This moving part of an air lift lowers a welding torch by 150 mm and raises it again. Measured from its lower front corner in the raised position, two miniature rails on one face stand 25 and 145 mm back, with M3 screws every 40 mm, and run in fixed 42 mm long blocks centred 30 and 140 mm up; the cylinder's clevis, with a 10 mm pin and a 10.4 mm slot, is 215 mm back and 226 mm up, and the torch slides hang from two M6 screws 102.5 mm back, 150 and 200 mm up. The cylinder pulls with up to 415 N and pushes with up to 480 N, the torch may take a 300 N knock, spatter is about, and 60 are needed a year.

The part moves with the torch, so I mill it from 10 mm 6061-T6 plate. The thickness suits the clevis slot with 0.4 mm of play and gives the M3 rail screws enough thread.

The body is 170 x 320 mm. The outer ends of the fixed blocks span 152 mm, and 150 mm of travel makes 302, so 320 mm keeps the rails 9 mm past the blocks at both ends of the stroke.

The cylinder stands beside the rails, so one edge grows a round-ended ear, 30 mm high, out to the pin. The push is the greater load: at 480 N the ear bends with 480 N × 45 mm = 21.6 N m, or 14.4 MPa with its corner radii left out. It acts 130 mm from the middle of the rails, which the two blocks on each rail take as side load, about 285 N each. An end mill cannot cut a sharp inside corner from the plate's face, so the two where the ear meets the body each have a 5 mm radius; the clevis stays 30 mm clear of it.

Two 6.6 mm holes for the torch slides lie between the rails, where their screw heads pass between the blocks.

CAD program (CadQuery, mm):

```python
"""Lift slide, lying flat: from its lower front corner x runs back and y up, and the rails stand on the face z = 10."""

import cadquery as cq

CLEAR = {3: 3.4, 4: 4.5, 5: 5.5, 6: 6.6, 8: 9, 10: 11, 12: 13.5, 16: 17.5, 24: 26}
MINI_15 = dict(w=15, h=10, waist=12.6, pitch=40, hole=3.5, head=6, sink=4.5, top=16, gap=4, wide=32, long=42, steel=27, bolts=(20, 25), m=3, deep=4)
CHEEK_H = 320
LIFT_Y, LIFT_Z = 60, 1490
SLIDE_T = 10
SLIDE_W = 170
LIFT_RAILS = (25, 145)
RAM_Y = 215
RAM_OUT = 30
RAM_PLATE = (60, 80, 12)
CLEVIS_PIN = 10
CLEVIS_REACH = 40
LOCKNUT_H = 5
EAR = 30
EAR_R = 5
FLOAT_L = 26
RAM_Z = CHEEK_H + RAM_PLATE[2]
EAR_Z = RAM_Z - RAM_OUT - 2 * LOCKNUT_H - FLOAT_L - CLEVIS_REACH
HEIGHT_TRIM = (150, 1665)
TRIM_BLOCK, TRIM_BLOCK_BOLTS = (80, 25), 50


def both(size):
    return -size / 2, size / 2


def rail_holes(size, length):
    count = int(length // size["pitch"])
    return [size["pitch"] * (k - (count - 1) / 2) for k in range(count)]


TRIM_BLOCK_SCREWS = [(HEIGHT_TRIM[0] + TRIM_BLOCK[1] / 2 - LIFT_Y, HEIGHT_TRIM[1] + z - LIFT_Z) for z in both(TRIM_BLOCK_BOLTS)]


def make_lift_slide():
    ear = (
        cq.Workplane("XY")
        .center(SLIDE_W, EAR_Z)
        .slot2D(2 * (RAM_Y - SLIDE_W) + EAR, EAR)
        .extrude(SLIDE_T)
    )
    ear_corners = cq.selectors.BoxSelector(
        (SLIDE_W - 1, EAR_Z - EAR, 0), (SLIDE_W + 1, EAR_Z + EAR, SLIDE_T)
    )
    return (
        cq.Workplane("XY")
        .box(SLIDE_W, CHEEK_H, SLIDE_T, centered=False)
        .edges("|Z")
        .fillet(4)
        .union(ear)
        .edges("|Z")
        .edges(ear_corners)
        .fillet(EAR_R)  # lets an end mill cut the ear's inside corners
        .faces(">Z")
        .workplane(origin=(0, 0, 0))
        .pushPoints([(RAM_Y, EAR_Z)])
        .hole(CLEVIS_PIN)
        .pushPoints([(y, CHEEK_H / 2 + z) for y in LIFT_RAILS for z in rail_holes(MINI_15, CHEEK_H)])
        .hole(3)
        .pushPoints(TRIM_BLOCK_SCREWS)
        .hole(CLEAR[6])
    )


result = make_lift_slide()
```
